Eight piezo leads, each 0.4 mm over its insulation, pass through a steel wall to a solder board in a small positioning stage. They carry up to 130 V and must not chafe on the hole's edge.
- Measured from the wall's inner face: steel from 0 to 2.6 mm, then the board to 3.4 mm. One 3 mm hole runs through both.
- Nothing may stand out past the inner face, where a lever moves.
- On the board side, solder pads begin 2.9 mm from the hole's axis, and 4.2 mm is free above the board.
- It goes in from the board side.
- 100 a year, indoors and dry.

Nylon insulates and has no hard edge to cut a lead. It also turns easily from rod, and a mould makes no sense for 100 pieces.

Eight leads of 0.4 mm in a ring make a bundle about 1.45 mm across, so the bore is 2 mm, with room to thread them. The outside is 2.96 mm, which leaves 0.02 mm a side for adhesive in the 3 mm hole and a wall of 0.48 mm.

The body is 3.1 mm long and ends 0.3 mm short of the inner face of the steel. A 3.4 mm body would end flush, but only at nominal sizes: with 0.1 mm of tolerance each on wall, board and body, it could stand out 0.3 mm on the lever's side. The shorter body ends flush at worst; at most 0.6 mm back from the face, it still holds the leads clear of the steel's edge. A flange 4 mm across and 0.5 mm thick stops it against the board, so its depth needs no gauge. The flange ends 0.9 mm short of the nearest pads. A 0.15 mm chamfer leads the other end into the hole.

CAD program (build123d, mm):

```python
"""Lead sleeve. z = 0 is the wall's inner face, and the board lies towards -z."""

from build123d import *

WIDTH = 52
HALF = WIDTH / 2
BOND = 0.04  # play of a bonded or keyed seat
BUSH_BEVEL = 0.15
SET_BACK = 0.3  # from the wall's inner face: 0.1 of tolerance each on wall, board and body
SLOT = 2.2
SLOT_R = SLOT / 2
LONG_ARM = 35.7
TIP_X = -21  # the lever's far hinge, from the middle of the stage
PIVOT_X = TIP_X + LONG_ARM  # the lever's near hinge, in a slot whose far side is the wall's inner face
PANEL_DEPTH = 2.1
PANEL_X = HALF - PANEL_DEPTH
BAY_DEPTH = 5.5
FLANGE, FLANGE_T = 0.5, 0.5  # overlap round the hole, and thickness
BAY_X = PANEL_X - BAY_DEPTH
WIRE_HOLE_D = 3
WIRE_BORE = 2
TERMINAL_T = 0.8
TERMINAL_X = BAY_X + TERMINAL_T
UNDER = (Align.CENTER, Align.CENTER, Align.MAX)
d = WIRE_HOLE_D
length = TERMINAL_X - PIVOT_X - SLOT_R  # wall and board, from the inner face to the flange
bore = WIRE_BORE

with BuildPart() as bush:
    with Locations((0, 0, -SET_BACK)):
        Cylinder((d - BOND) / 2, length - SET_BACK, align=UNDER)
    chamfer(bush.edges().sort_by(Axis.Z)[-1], BUSH_BEVEL)
    with Locations((0, 0, -length)):
        Cylinder(d / 2 + FLANGE, FLANGE_T, align=UNDER)
    if bore:
        Hole(bore / 2)

result = bush.part
```
